Each overload relay is calibrated once on a current bench. The part wanted here is the adjustable follower between the setting dial's cam and a pivoted link.

It sits in a round hole of the link, 2.05 mm in diameter and 5 mm deep. The hole's axis and the link's rear face are the datum. The cam's upright face touches the follower 2 mm to the right of the axis at mid-adjustment, within 3 mm of the link's face. The cam spans from 2.1 mm below the axis to 2.4 mm above it. As the dial turns, the cam also reaches up to 0.9 mm forward past the link's rear face, beside the link's head, which is 4 mm across.

Adjustment must shift the contact by at least 0.6 mm either way. The screwdriver enters through a 3.5 mm hole in a wall whose inner face is 9.6 mm behind the link, in line with the axis.

The cam presses with up to 8 N. The setting must then hold for life, without a lock screw or glue. 100,000 a year.

The follower is a 4 mm disc set 0.7 mm off the axis of its stub. At mid-adjustment the disc's centre lies straight below the axis, so its rim meets the cam 2 mm to the right. A quarter turn either way shifts the rim 0.7 mm, against the 0.6 mm asked. Outward that is met. Inward a plain link head stands in the way: at the dial's upper settings the cam strikes it after about 0.4 mm, 0.2 mm short. No shape of the follower cures that, so the link's designer is asked to cut the link's cam side back to 1.5 mm from the axis, over the 1 mm next to its rear face and down to 2.5 mm below the axis. With the follower set 0.6 mm inward, the cam beside the head is 2 − 0.6 + 0.4 = 1.8 mm from the axis. The cut clears it by 0.3 mm there, and by about 0.2 mm at the cam's lower end, where the link leans toward it. With that cut the 0.6 mm is met inward too. It leaves 0.5 mm of wall beside the hole there, so the grip must be tested in the changed link. The follower itself needs no change for it.

The stub is a hexagon, 2.24 mm across corners and 4.5 mm long. Its corners crush into the 2.05 mm hole and hold by friction. The cam's 8 N tries to turn it with 8 × 0.7 = 5.6 N mm; that grip has to be tested.

The disc is 5.5 mm long, so it covers the cam's contact and brings its screwdriver slot toward the wall. The slot is 0.8 mm wide, 1 mm deep and centred on the turning axis. PBT with 30% glass takes up little water, so the fit and the setting keep their size. It is injection moulded.

CAD program (OpenSCAD, mm):

```openscad
// Eccentric. Follows the cam, and is turned to calibrate; the corners of its stub crush into the link and hold the setting.

$fn = 96;

DRAFT = 0.5;
PIN_D = 2;
ECCENTRIC_D = 4;
THROW = 0.7;

LENGTH = 5.5;
STUB_LENGTH = 4.5;
SLOT_W = 0.8;
SLOT_DEPTH = 1;

eps = 0.01;

// Round peg along +y from y = 0, narrowing by the draft.
module peg(d, length) {
    rotate([-90, 0, 0])
        cylinder(h = length, r1 = d / 2, r2 = d / 2 - length * tan(DRAFT));
}

// Hexagonal stub along -y, rooted in the peg.
module stub() {
    translate([0, eps, 0])
        rotate([90, 0, 0])
            cylinder(h = STUB_LENGTH + eps, r = PIN_D / 2 + 0.12, $fn = 6);
}

// Screwdriver slot across the end of the peg.
module slot() {
    translate([-SLOT_W / 2, LENGTH - SLOT_DEPTH, -3])
        cube([SLOT_W, SLOT_DEPTH + eps, 6]);
}

module eccentric() {
    difference() {
        union() {
            translate([0, 0, -THROW])
                peg(ECCENTRIC_D, LENGTH);
            stub();
        }
        slot();
    }
}

eccentric();
```
